- Runs on the end of a limit switch's lever, where dogs on a moving machine push it aside.
- Dogs: 30° ramps made for an 18 mm roller, passing at up to 0.3 m/s. Their track is centred 3.6 mm above the lever's face, within 1 mm.
- Pin: plated steel, 5 mm across, square to the lever. It leaves 7.6 mm between the lever's face and its own 8 mm head.
- A clamp plate 1.2 mm high can come within 9.5 mm of the pin's axis.
- Load: up to 8 N from a dog, 50 N from a hand.
- 750,000 operations without lubrication, in oil mist, coolant and dust, at -10 to +50 °C.
- 200,000 a year.

Running dry on a steel pin decides the material. Acetal slides well on plated steel, and the speed in the bore is low: 0.3 x 5.2/18 = 0.09 m/s. Injection moulding makes the roller in one piece.

The bore is 5.2 mm, for 0.2 mm of play. A hand's 50 N presses on it with 50/(5 x 7.4) = 1.4 MPa.

The hub is 7.4 mm long and has 0.2 mm of end play on the pin. It stands 0.6 mm proud of the 6.2 mm tread on each side, so only the hub rubs on lever and pin head. With the play shared, the tread's middle lies 3.8 mm above the lever, inside the dogs' track.

A solid roller would be thick and could sink as it cools. A trough 2.1 mm deep in each face leaves a 2 mm web and a 1.4 mm rim. Six ribs, 0.9 mm thick, cross each trough and prop the rim where it overhangs the web.

The model, in FreeCAD:

```python
"""Roller."""

import FreeCAD as App
import Part
from FreeCAD import Vector

ROLLER_D, ROLLER_W, ROLLER_LIFT, TROUGH_R, RIBS = 18, 6.2, 0.6, 6.1, 6
PIN_D = 5

Z = Vector(0, 0, 1)


def cylinder(radius, height):
    """A cylinder on the Z axis, centred on the origin."""
    return Part.makeCylinder(radius, height, Vector(0, 0, -height / 2))


def fillet_rims(shape, radius):
    rims = [e for e in shape.Edges if isinstance(e.Curve, Part.Circle)]
    return shape.makeFillet(radius, rims)


roller = fillet_rims(cylinder(ROLLER_D / 2, ROLLER_W), 0.5)

# a trough in each face
trough = cylinder(TROUGH_R + 3 / 2, 4.2).cut(cylinder(TROUGH_R - 3 / 2, 4.2))
trough = fillet_rims(trough, 1.2)
for z in (-ROLLER_W / 2, ROLLER_W / 2):
    roller = roller.cut(trough.translated(Vector(0, 0, z)))

# ribs across the troughs
rib = Part.makeBox(3.6, 0.9, ROLLER_W - 1,
                   Vector(TROUGH_R - 3.6 / 2, -0.9 / 2, -(ROLLER_W - 1) / 2))
ribs = [rib.rotated(Vector(0, 0, 0), Z, i * 360 / RIBS) for i in range(RIBS)]

hub = cylinder(4.4, ROLLER_W + 2 * ROLLER_LIFT)
roller = roller.multiFuse(ribs + [hub])
roller = roller.cut(cylinder(PIN_D / 2 + 0.1, 2 * ROLLER_W))

result = roller.removeSplitter()
Part.show(result)
```
